A robot's elbow is driven from its shoulder by this link, which joins two parallel levers, each 178 mm long. From the first pivot as datum, the second lies 600 mm away. Each pivot is a spherical plain bearing with an outer ring 42 mm in diameter and 16 mm wide, centred on the link's middle plane. The lever torque peaks at 1,300 N m and the link may stand 70° from square to the lever, so it must bear 21 kN in both pull and push. At the pivots, the levers' faces are 15 mm from the middle plane on one side. The elbow lever's cast flank, which the link swings across, comes as near as 12 mm. It works among welding dust and spatter, and 1,200 are made each year.

Push is the harder case, because a 600 mm link can buckle. A shank 34 mm wide and 20 mm thick, with 7 mm corner radii, buckles across its thin way at π² × 70,000 × 19,500 / 600² = 37 kN. That leaves a factor of about 1.8 on 21 kN.

A356 aluminium keeps the moving mass low. Sand casting gives shank and eyes in one piece, parted on the middle plane, and only the eyes need machining. They are faced to 22 mm.

Each eye is 54 mm across. In pull, the two walls beside the bearing share about 270 mm², so 21 kN gives about 80 MPa, the highest plain stress in the link. As cast, A356 can yield at little more than that, so the casting must be heat-treated to T6, where it yields at about 165 MPa and leaves a factor of 2.

The bearing seat is 41.98 mm, a 0.02 mm press fit. It ends at a lip with a 38 mm bore, which places the ring in the middle plane. Both seats open to the same side, so they are bored in one setting and their distance doesn't depend on turning the casting.

The model, in build123d:

```python
"""Parallel rod."""

import math
from functools import cache
from build123d import *

LOWER_ARM = 600
DRAFT = 1.2
LEAD_IN = 0.5
FIRM = 0.02
PIVOT_OUTER = 42
PIVOT_HALVES = (10, 8)
CENTRE = ((0, 0),)


def polar(r, angle, about=(0, 0)):
    return about[0] + r * math.cos(math.radians(angle)), about[1] + r * math.sin(math.radians(angle))


ROD_HALF = 11
ROD_EYE = 27
ROD_SHANK = 17


def hull(circles, plane=Plane.XY, grow=0):
    """The outline of a band drawn tight round circles (x, y, r)."""
    farthest = [max(circles, key=lambda c: c[0] * math.cos(a) + c[1] * math.sin(a) + c[2]) for a in (math.radians(k + 0.5) for k in range(360))]
    touched = [c for k, c in enumerate(farthest) if c != farthest[k - 1]]
    with BuildSketch(plane) as outline:
        if not touched:
            with Locations(farthest[0][:2]):
                Circle(farthest[0][2] + grow)
        else:
            pairs = zip(touched, touched[1:] + touched[:1])
            normals = [math.degrees(math.atan2(b[1] - a[1], b[0] - a[0]) - math.acos((a[2] - b[2]) / math.dist(a[:2], b[:2]))) for a, b in pairs]
            with BuildLine():
                for k, circle in enumerate(touched):
                    start, sweep, before = normals[k - 1], (normals[k] - normals[k - 1]) % 360, touched[k - 1]
                    Line(polar(before[2] + grow, start, before), polar(circle[2] + grow, start, circle))
                    ThreePointArc(*(polar(circle[2] + grow, start + sweep * t, circle) for t in (0, 0.5, 1)))
            make_face()
    return outline.sketch


def lump(circles, z0, z1, edge=0, plane=Plane.XY, grow=0, draft=DRAFT):
    """A cast body that narrows from z0 to z1, where its edge is rounded."""
    with BuildPart() as body:
        extrude(hull(circles, grow=grow), amount=abs(z1 - z0), taper=draft)
        if edge:
            fillet(body.edges().group_by(Axis.Z)[-1], edge)
    return plane.location * Pos(0, 0, z0) * (body.part if z1 > z0 else body.part.mirror(Plane.XY))


def bosses(r, z0, z1, at, edge=0, plane=Plane.XY, draft=2):
    return [lump([(x, y, r)], z0, z1, edge, plane, draft=draft) for x, y in at]


def disc(d, z0, z1, at=CENTRE, plane=Plane.XY, mode=Mode.ADD):
    with Locations(*[plane.location * Pos(x, y, (z0 + z1) / 2) for x, y in at]):
        Cylinder(d / 2, abs(z1 - z0), mode=mode)


def bore(d, z0, z1, at=CENTRE, plane=Plane.XY):
    disc(d, z0, z1, at, plane, Mode.SUBTRACT)


def seat(d, z0, z1, at=CENTRE, plane=Plane.XY):
    """A fitted bore with a lead-in at its mouth, z0."""
    bore(d, z0, z1, at, plane)
    with Locations(*[plane.location * Pos(x, y, z0) * Rot(0 if z1 > z0 else 180, 0, 0) for x, y in at]):
        Cone(d / 2 + LEAD_IN, d / 2 - LEAD_IN, 2 * LEAD_IN, align=(Align.CENTER, Align.CENTER, Align.MIN), mode=Mode.SUBTRACT)


def both_ways(circles, z0, z1, edge, plane=Plane.XY):
    """A cast body with its parting at z = 0."""
    return [lump(circles, 0, z0, edge, plane), lump(circles, 0, z1, edge, plane)]


@cache
def rod_casting():
    eyes = [(0, 0), (LOWER_ARM, 0)]
    with BuildPart() as rod:
        add(both_ways([(*at, ROD_SHANK) for at in eyes], 1 - ROD_HALF, ROD_HALF - 1, 7))
        for at in eyes:
            add(both_ways([(*at, ROD_EYE)], -ROD_HALF - 2, ROD_HALF + 2, 0))
            add(bosses(17, ROD_HALF + 2, 0, [at]) + bosses(17, -ROD_HALF - 2, 0, [at]), mode=Mode.SUBTRACT)
    return rod.part


@cache
def make_parallel_rod():
    eyes = [(0, 0), (LOWER_ARM, 0)]
    with BuildPart() as rod:
        add(rod_casting())
        disc(3 * LOWER_ARM, -ROD_HALF, ROD_HALF, mode=Mode.INTERSECT)
        seat(PIVOT_OUTER - FIRM, -ROD_HALF, PIVOT_HALVES[1], eyes)
        bore(38, PIVOT_HALVES[1], ROD_HALF, eyes)
    return rod.part


result = make_parallel_rod()
```
